A servo motor stands upright on a plate and drives a shaft below it through a coupling. Mounted directly, its shaft would hit the one underneath. Design the part that goes between motor and plate.

Take z = 0 on the plate's top. The plate is 5 mm thick, with a 16 mm centre hole and four 3.4 mm holes on a 22 mm circle; screws come up from below. The motor's face has a pilot 16 mm in diameter and 2 mm high, and four M3 threads, 5 mm deep, on the same circle. Its shaft is 6 mm in diameter and reaches 30 mm below the face. The lower shaft ends at z = -21, and the gap between the two should be 1 to 3 mm. The motor must stay concentric with the plate's hole. Torque peaks at 0.2 N m. 150 a year.

The gap sets the length. With 11 mm between plate and motor, the motor's shaft ends at z = -19, 2 mm above the other.

Concentricity needs a fit at both ends. A spigot of 15.96 mm, 2 mm long, enters the plate. A 16 mm register, 2.5 mm deep, takes the motor's pilot without bottoming. The register is bored first, and the spigot is then turned with the finished outside held in a collet, so the two agree.

The body is 30 mm in diameter, which leaves 2.3 mm of wall outside the four 3.4 mm screw holes. A 10 mm bore clears the shaft. M3 × 20 screws pass 16 mm of plate and spacer and enter the motor by 4 mm, inside its 5 mm of thread.

Aluminium is strong enough for 0.2 N m, and quick to turn and drill.

The part in CadQuery (millimetres):

```python
"""Motor spacer."""

import cadquery as cq

CLEARANCE = {3: 3.4, 4: 4.5, 5: 5.5, 6: 6.6}
small_break = 0.3
close_fit = 0.02
neck_d, neck_h = 30, 11
neck_bore, neck_recess = 10, 2.5
pilot_d = 16
pilot_h = 2
motor_circle = 22

result = (
    cq.Workplane("XY")
    .circle(neck_d / 2)
    .extrude(neck_h)
    .faces("<Z")
    .workplane()
    .circle(pilot_d / 2 - close_fit)
    .extrude(pilot_h)
    .faces("<Z")
    .edges()
    .chamfer(small_break)
    .faces(">Z")
    .workplane()
    .cboreHole(neck_bore, pilot_d, neck_recess)  # H7, for the motor's pilot
    .faces(">Z")
    .edges(cq.selectors.RadiusNthSelector(0))
    .chamfer(small_break)
    .faces(">Z")
    .workplane()
    .polarArray(motor_circle / 2, 45, 360, 4)
    .hole(CLEARANCE[3])
)
```
